Close the underside of a drone's rear rotor arm; 400,000 a year. Datum: rotor axis, x outward along the arm, z up from the pod's underside.

The arm's pod rim, at z=3.9, is a 19 mm circle joined to an 18 mm one centred at x=2.8, with a 4.6 mm wide notch at its outer end. Its beam is 7.4 mm wide inside, with its rim at z=0.2 as far as x=−48.5, rising to z=4.5 at x=−55. A 3 mm wire channel continues inward. Bosses for 1.2 mm screws end at z=3.9 with spigots 2.7 mm across and 0.7 mm long, at (−8.8, ±5.65) and (−42, 0).

Clamp a 7 mm motor, axis z=6.2, x −8.6 to −28.6, up into the arm's seats at x=−9.3 and −25. Hold it against 1 mN m, briefly 4, and let out 1.1 W of heat.

Carry a bush 3 mm across and 2.5 mm long, its 4 × 0.4 mm flange topping at z=2.2. The shaft ends at z=−0.4. A 15.7 mm gear turns above z=3.05, and its 3.6 mm hub above z=2.6. The floor is at z=−10.8, but at −6.5 when only the rear arms are folded. Folding the front arms too lifts their legs about 3 mm off it.

The motor and lower bush both depend on this cover, so their seats are moulded into it. ABS at 0.95 mm keeps it light and lets it spring a little.

A shallow cup closes the pod, and a tab enters the notch at its tip. A 7.2 mm strip closes the beam, then narrows to 2.8 mm to shut the wire channel. Ribs along both edges stiffen the strip.

Two saddles under the motor are set 0.04 mm into its can, so the screws clamp it upward. On the rear saddle, where the strip can give, two small ribs stand 0.2 mm into the can and crush to keep it from turning; their hold at 4 mN m is to be tested.

The bush is pressed into a 2.97 mm seat in a 5 mm boss, with a recess below for the shaft's end. Three slots under the motor let warm air out. The lowest point, at z=−4.8, clears the floor by 1.7 mm when only the rear arms are folded. Once the front legs are folded up too, the craft tips forward and rests on this point and its twin on the other rear arm.

CAD program (build123d, mm):

```python
"""Rear arm cover."""

import math
from build123d import *

WALL = 1.0
RIB = 1.0
DRAFT = 1.0
COVE, ROOT = 0.5, 0.3  # radii of the inside corners between walls, and at the roots of ribs and bosses
SMALL, LARGE = 1.2, 1.4  # self-tapping screws
CLEAR = {SMALL: 1.45, LARGE: 1.7}
SINK = {SMALL: 2.7, LARGE: 3.1}
BOSS = {SMALL: 2.9, LARGE: 3.3}
SUNK_BOSS = 4.5
FRONT_POD = (88, -67.4, 29.8)
POD = 19
POD_TOP = 13.2
POD_SEAM = 3.9
BULGE, BULGE_OUT, BULGE_TOP = 18, 2.8, 6.3
BEAM = 9.4
BEAM_BOTTOM = 0.2
BEAM_START = -11.8
ARM_WALL = 0.95
ARM_DRAFT = 0.6
RAMPS = ((-52, -57.5), (-48.5, -55))
NECK_BOTTOM = 4.5
NECK_END = -63
CHANNEL = 3
EARS = (-8.8, 5.65)
ARM_SCREW = -42
OUTLETS, OUTLET_SIZE = (-14.2, -17.7, -21.2), (2.2, 4.4)  # under the motor
LEG_TOP, LEG_FOOT = (5.4, 7.9, 10), (4.1, 4.2, 4.7)  # centre, length, width
NUB = 4.8
MOTOR = 7
MOTOR_LENGTH = 20
MOTOR_FACE = -8.6
MOTOR_AXIS = 6.2
CRADLES, SADDLE_TOP, SADDLE_PRESS = ((-10, MOTOR_FACE + 0.05), (-25.5, -24.5)), 4.2, 0.04  # the rear saddle stands where the cover can spring
CRUSH_RIB, CRUSH_PRESS, CRUSH_ANGLE = 0.8, 0.2, 25  # two ribs in the rear saddle keep the can from turning
SHAFT = 1.5
SHAFT_ENDS = (-0.4, 17.5)
BUSH, BUSH_LENGTH, BUSH_FLANGE, BUSH_BOSS = 3, 2.5, (4, 0.4), 5
LOWER_BUSH = 2.2
BUSH_SEAT = BUSH - 0.03
SIDES = (1, -1)


def tan(degrees):
    return math.tan(math.radians(degrees))


def cut(*tools):
    add(list(tools), mode=Mode.SUBTRACT)


def outline(points, plane=Plane.XY):
    """A polygon; a third number rounds that corner."""
    face = Face(Wire.make_polygon([plane.from_local_coords(p[:2]) for p in points]))
    for u, v, radius in (p for p in points if len(p) == 3):
        face = face.fillet_2d(radius, [face.vertices().sort_by_distance(plane.from_local_coords((u, v)))[0]])
    return face


def prism(points, plane, start, end):
    return Solid.extrude(outline(points, plane.offset(start)), plane.z_dir * (end - start))


def boss(at, d, z0, z1, draft=DRAFT, plane=Plane.XY):
    """A round boss or hole, d across at z0, that narrows toward z1."""
    base = Plane(plane.from_local_coords((*at, z0)), x_dir=plane.x_dir, z_dir=plane.z_dir * math.copysign(1, z1 - z0))
    high = abs(z1 - z0)
    return Solid.make_cone(d / 2, d / 2 - high * tan(draft), high, base) if draft else Solid.make_cylinder(d / 2, high, base)


def rib(x, y, z, draft=0.0):
    """A rib or pocket over the ranges x and y at z[0], that narrows toward z[1]."""
    (x0, x1), (y0, y1), high = sorted(x), sorted(y), abs(z[1] - z[0])
    if not draft:
        return Solid.make_box(x1 - x0, y1 - y0, high, Plane((x0, y0, min(z))))
    k = high * tan(draft)
    with BuildPart() as part:
        loft([outline([(x0 + e, y0 + e), (x1 - e, y0 + e), (x1 - e, y1 - e), (x0 + e, y1 - e)], Plane.XY.offset(h)) for e, h in zip((0, k), z)], ruled=True)
    return part.part


def rounded(size, corner, z, at=(0, 0)):
    with BuildSketch(Plane.XY.offset(z)) as sketch:
        with Locations(at):
            RectangleRounded(*size, corner)
    return sketch.sketch


def corners(part, hollow):
    """The hollow or the proud edges of a part, where its faces meet at more than 30 degrees; the longest first."""
    sides = {}
    for face in part.faces():
        for edge in face.edges():
            sides.setdefault(edge, []).append(face.normal_at(edge @ 0.5))
    bends = {edge: normals[0].cross(normals[-1]).dot(edge % 0.5) for edge, normals in sides.items()}
    return sorted((edge for edge, bend in bends.items() if (-bend if hollow else bend) > 0.5), key=lambda edge: -round(edge.length, 2))


def coved(room, where, radius=COVE):
    """A room with those corners rounded whose middles meet the condition."""
    return room.fillet(radius, [edge for edge in corners(room, hollow=False) if where(edge @ 0.5)])


def rooted(part, where, radius=ROOT):
    """A part with those inside corners rounded whose middles meet the condition."""
    return part.fillet(radius, [edge for edge in corners(part, hollow=True) if where(edge @ 0.5)])


def footed(feature, plane, radius=ROOT):
    """A rib or boss that stands on a wall's face in that plane, with its root rounded."""
    wall = plane.location * rib((-150, 150), (-150, 150), (0, -WALL))
    return rooted(feature.split(plane) + wall, lambda p: abs(plane.to_local_coords(p).Z) < 0.01, radius) - wall


def beam_half(z):
    return BEAM / 2 - (z - BEAM_BOTTOM) * tan(ARM_DRAFT)


def arm_screws():
    return [(EARS[0], EARS[1]), (EARS[0], -EARS[1]), (ARM_SCREW, 0)]


def clip_notch(play):
    return rib((BULGE_OUT + BULGE / 2 - 1.2 - play, BULGE_OUT + BULGE / 2 + 1), (-2.2 - play, 2.2 + play), (POD_SEAM - 0.3, BULGE_TOP + 0.3))


def motor_seat(lift=0.0):
    return boss((0, MOTOR_AXIS + lift), MOTOR, MOTOR_FACE + 1, MOTOR_FACE - MOTOR_LENGTH, 0, Plane.YZ)


def cover_cup(inset, leg):
    """The lower part of a pod, with the leg of a front arm; with an inset, the room in it."""
    with BuildPart() as cup:
        for x, d in ((0, POD), (BULGE_OUT, BULGE)):
            drum = boss((x, 0), d - 2 * inset, POD_SEAM, inset)
            add(coved(drum, lambda p: p.Z < WALL) if inset else drum)
        add(rib((BEAM_START + 0.05 - 3 * inset, -5), (inset - BEAM / 2, BEAM / 2 - inset), (POD_SEAM, BEAM_BOTTOM + inset), 0.6))
        if leg:
            loft([rounded((long - 2 * inset, wide - 2 * inset), corner - inset, z, (x, 0)) for (x, long, wide), corner, z in ((LEG_TOP, 2.6, ARM_WALL), (LEG_FOOT, 1.6, inset - FRONT_POD[2]))], ruled=True)
    return cup.part


def cover_strip(rear):
    """The upper face of the strip that closes the beam, seen from the side."""
    return [(BEAM_START + 0.5, BEAM_BOTTOM + ARM_WALL), (RAMPS[rear][0] + 0.3, BEAM_BOTTOM + ARM_WALL), (RAMPS[rear][1] + 0.3, NECK_BOTTOM + ARM_WALL), (NECK_END, NECK_BOTTOM + ARM_WALL)]


def crush_ribs():
    reach, angle = (MOTOR + CRUSH_RIB) / 2 - CRUSH_PRESS, math.radians(CRUSH_ANGLE)
    ribs = Part() + [boss((s * reach * math.sin(angle), MOTOR_AXIS - reach * math.cos(angle)), CRUSH_RIB, *CRADLES[1], 0, Plane.YZ) for s in SIDES]
    return ribs & rib(CRADLES[1], (-MOTOR / 2, MOTOR / 2), (BEAM_BOTTOM + 0.5, SADDLE_TOP), 0.5)


rear = True

half, leg, ramp = beam_half(NECK_BOTTOM) - ARM_WALL - 0.1, not rear, RAMPS[rear]
with BuildPart() as cover:
    add(cover_cup(0, leg))
    add(clip_notch(0) & boss((BULGE_OUT, 0), BULGE + 0.6, 0, POD_TOP, 0) - boss((BULGE_OUT, 0), BULGE - 2 * ARM_WALL, 0, POD_TOP, 0))
    cut(cover_cup(ARM_WALL, leg))
    add([boss(at, SUNK_BOSS, POD_SEAM, 0, 0.5) for at in arm_screws()[:2]])
    add(prism([*cover_strip(rear), (NECK_END, NECK_BOTTOM), (ramp[1], NECK_BOTTOM), (ramp[0], BEAM_BOTTOM), (BEAM_START + 0.5, BEAM_BOTTOM)], Plane.XZ, -half, half))
    cut(*(rib((NECK_END - 1, ramp[1]), (s * (CHANNEL / 2 - 0.1), s * BEAM), (0, POD_TOP)) for s in SIDES))
    add(boss((0, 0), BUSH_BOSS, 0.5, -1.4, 3))
    add(boss((0, 0), 3.4, -1.4, -NUB, 7))
    # seat of the lower bush, saddles that clamp the motor in its cradles, ribs that keep the strip stiff, screw seats
    add(boss((0, 0), BUSH_BOSS, LOWER_BUSH - BUSH_FLANGE[1], 0.5, 0))
    add([rib(x, (0.1 - half, half - 0.1), (BEAM_BOTTOM + 0.5, SADDLE_TOP), 0.5) - motor_seat(SADDLE_PRESS) for x in CRADLES])
    add(crush_ribs())
    for s in SIDES:
        side = footed(rib((ARM_SCREW - 4, EARS[0]), (s * (half - RIB), s * BEAM), (BEAM_BOTTOM + 0.5, POD_SEAM - 0.6), 0.5), Plane.XY.offset(BEAM_BOTTOM + ARM_WALL), 0.4)
        add(side & rib((ramp[0], EARS[0]), (-half, half), (BEAM_BOTTOM + ARM_WALL, POD_SEAM), 0.5))
        add(rib((BEAM_START + 0.15, EARS[0]), (s * (half - RIB), s * (half + 0.6)), (BEAM_BOTTOM + 0.5, POD_SEAM - 0.6), 0.5))
    add(boss((ARM_SCREW, 0), SUNK_BOSS, POD_SEAM, BEAM_BOTTOM + 0.5, -DRAFT))
    cut(boss((0, 0), BUSH_SEAT, POD_SEAM, LOWER_BUSH - BUSH_LENGTH - 0.1, 0), boss((0, 0), SHAFT + 0.5, 1, SHAFT_ENDS[0] - 0.3, 0))
    with BuildSketch(Plane.XY.offset(BEAM_BOTTOM)):
        with Locations([(x, 0) for x in OUTLETS]):
            SlotOverall(*OUTLET_SIZE[::-1], rotation=90)
    extrude(amount=ARM_WALL + 0.1, mode=Mode.SUBTRACT)
    for at in arm_screws():
        cut(boss(at, BOSS[SMALL] - 0.1, POD_SEAM, POD_SEAM - 0.7, 8), boss(at, CLEAR[SMALL], -1, POD_SEAM, 0), boss(at, SINK[SMALL], -1, 1.2, 0))

result = cover.part
```
